This housing carries one wheel's axle on the side of a flameproof mine robot; 240 are needed a year. Measured outward from the tub's side wall, it mounts on a machined seat at 17 mm (156 mm across, with an 82 mm bore and six M8 threads on a 136 mm circle; in the bore, the heads of the gearbox's four M6 screws, on a 70 mm circle, reach out to -3 mm, and the housing must stay clear of them), holds two 35 x 72 x 17 bearings between 67 and 109 mm, and ends at 112 mm under a cap with a 71.9 mm spigot and four M5 screws on an 83 mm circle. A 55 mm coupling turns inside it up to 39 mm, followed by the axle's 42 mm cylinder up to 67 mm, where the gap must stop a flame over 25 mm; the wheel, centred at 108 mm, brings 716 N of weight and 83 N m from scrubbing, in wet coal dust.

The flame gap and bearing alignment decide this piece, not strength. At its weakest ring, 86 mm outside and 74 inside, about 138 N m gives only 5 MPa. I turn it from C45 bar and cut the 72 mm bearing seat and the 42.25 mm flame bore in one chucking, so that the axle runs centrally in a gap of 0.25 mm on the diameter.

The flame bore runs from 40 to 66 mm. Inboard of it a 74 mm bore clears the coupling. An 81.95 mm spigot centres the housing in the seat and makes a second flame joint, 17.5 mm long after chamfers. An O-ring groove of 120 mm diameter in the flange face keeps water out.

The 94 mm body is waisted to 86 between 31 and 95 mm, which saves 0.57 kg. The waist stops there so that the cap's blind M5 threads keep a full rim.

The part in OpenSCAD (millimetres):

```openscad
// Cartridge.

$fn = 96;
LATHE_FN = 240;
eps = 0.01;

SEAT_T = 17;
SPIGOT_D = 82;
SPIGOT_END = -2.5;
CARTRIDGE_FLANGE_D = 156;
CARTRIDGE_FACE = 25;
CARTRIDGE_PCD = 136;
CARTRIDGE_D = 94;
CARTRIDGE_END = 112;
CAP_PCD = 83;
COUPLING_END = 39;
FLAME_D = 42;
FLAME_GAP = 0.25;
BEARING_AT = 67;
AXLE_BEARING = [35, 72, 17];  // 6207
PITCH = 0.8;  // M5, ISO metric coarse
CLEAR = 9;  // M8, ISO 273 medium

SEAL_GROOVE = [3, 1.85];  // width, depth
CARTRIDGE_SEAL_D = 120;
// its diameter, from and to; the cap's screws keep a full rim
CARTRIDGE_WAIST = [86, CARTRIDGE_FACE + 6, CARTRIDGE_END - 17];

function unit(v) = v / norm(v);
function spot(step) = [step[0] / 2, step[1]];

// The points of one square corner; a and b point to its neighbours.
function corner(here, a, b, size) =
    size > 0 ? [here + a * size, here + b * size]
    : size < 0 ? [for (t = [0 : 7.5 : 90])
        here - size * (a * (1 - sin(t)) + b * (1 - cos(t)))]
    : [here];

// The half section of a turned piece, from corners [diameter, z] or
// [diameter, z, chamfer]; a negative chamfer is a radius.
module lathe_face(steps) {
    n = len(steps);
    polygon([for (k = [0 : n - 1])
        let (here = spot(steps[k]),
             a = unit(spot(steps[(k + n - 1) % n]) - here),
             b = unit(spot(steps[(k + 1) % n]) - here),
             size = len(steps[k]) > 2 ? steps[k][2] : 0)
        each corner(here, a, b, size)]);
}

module circle_of(count, pcd, start = 0) {
    for (k = [0 : count - 1])
        rotate([0, 0, start + 360 * k / count])
            translate([pcd / 2, 0, 0])
                children();
}

// A blind metric thread, down from the origin.
module tapped(size, depth, pitch) {
    d = size - pitch;
    full = depth + 3 * pitch;
    rotate_extrude()
        polygon([
            [0, eps], [size / 2, eps], [size / 2, -depth], [d / 2, -depth],
            [d / 2, -full], [0, -full - 0.3 * d]
        ]);
}

module ring_groove(diameter, z) {
    width = SEAL_GROOVE[0];
    depth = SEAL_GROOVE[1];
    rotate_extrude($fn = LATHE_FN)
        translate([(diameter - width) / 2, z - eps])
            square([width, depth + eps]);
}

module cartridge_section() {
    spigot = SPIGOT_D - 0.05;
    bore = AXLE_BEARING[1];
    waist = CARTRIDGE_WAIST[0];
    start = CARTRIDGE_WAIST[1];
    end = CARTRIDGE_WAIST[2];
    lathe_face([
        [74, SPIGOT_END, 0.5],
        [spigot, SPIGOT_END, 1],
        [spigot, SEAT_T],
        [CARTRIDGE_FLANGE_D, SEAT_T, 0.5],
        [CARTRIDGE_FLANGE_D, CARTRIDGE_FACE, 1],
        [CARTRIDGE_D, CARTRIDGE_FACE, -2],
        [CARTRIDGE_D, start],
        [waist, start],
        [waist, end],
        [CARTRIDGE_D, end],
        [CARTRIDGE_D, CARTRIDGE_END, 1],
        [bore, CARTRIDGE_END, 1],
        [bore, BEARING_AT],
        [62, BEARING_AT],
        [62, BEARING_AT - 1],
        [FLAME_D + FLAME_GAP, BEARING_AT - 1, 0.5],
        [FLAME_D + FLAME_GAP, COUPLING_END + 1],
        [74, COUPLING_END + 1]
    ]);
}

module housing() {
    difference() {
        rotate_extrude($fn = LATHE_FN)
            cartridge_section();

        ring_groove(CARTRIDGE_SEAL_D, SEAT_T);

        // cartridge bolts
        translate([0, 0, SEAT_T - eps])
            circle_of(6, CARTRIDGE_PCD)
                cylinder(d = CLEAR, h = CARTRIDGE_FACE - SEAT_T + 2 * eps);

        // cap screws
        translate([0, 0, CARTRIDGE_END])
            circle_of(4, CAP_PCD, 45)
                tapped(5, 10, PITCH);
    }
}

housing();
```
